A toothed belt on a 72-tooth pulley needs a guide on one side, so that it can't wander into the mounting plate. This part is that guide.

The pulley is 45.3 mm across its teeth, and the belt's back runs at 46.6 mm. Beside the teeth is a round seat of 22 mm diameter. After fitting, a lip on the pulley is staked outward to 23 mm and holds the part against the ends of the teeth. From those ends to the plate there is 2.3 mm. The lip takes 0.4 mm of it, and at least 1 mm must stay free. Outward there is room up to 60 mm diameter.

It turns at 975 rpm in clean air and carries only the belt's light side force. The belt may rub on it but must not fray. 300 a year.

A flat ring is enough for a light side force. The space beside the teeth leaves 0.9 mm for it, so it is cut from 0.8 mm sheet. 5052 aluminium needs no coating in clean indoor air, and a laser needs no tool for 300 rings a year.

The outside is 48 mm. That stands 0.7 mm above the belt's back, enough to catch the belt's whole edge without adding much width to the drive.

The bore is 22.25 mm. It drops freely over the 22 mm seat, and the 23 mm lip still laps it by nearly 0.4 mm all round.

Laser cutting leaves a sharp edge just where the belt may rub, so the rings are tumbled before they are fitted.

The part in build123d (millimetres):

```python
"""Large flange."""

from build123d import *

FLANGE_T, FLANGE_PLAY = 0.8, 0.25
LARGE_FLANGE_D = 48
LARGE_SEAT_D = 22


def outline(points, plane=Plane.XY):
    with BuildSketch(plane) as sketch:
        with BuildLine():
            Polyline(*points, close=True)
        make_face()
    return sketch.sketch


def half_section(points):
    """The section (radius, z) of a round piece."""
    return outline(points, Plane.XZ)


def ring_section(bore, d, z0, z1):
    return half_section([(bore / 2, z0), (d / 2, z0), (d / 2, z1), (bore / 2, z1)])


with BuildPart() as flange:
    revolve(ring_section(LARGE_SEAT_D + FLANGE_PLAY, LARGE_FLANGE_D, 0, FLANGE_T), Axis.Z)

result = flange.part
```
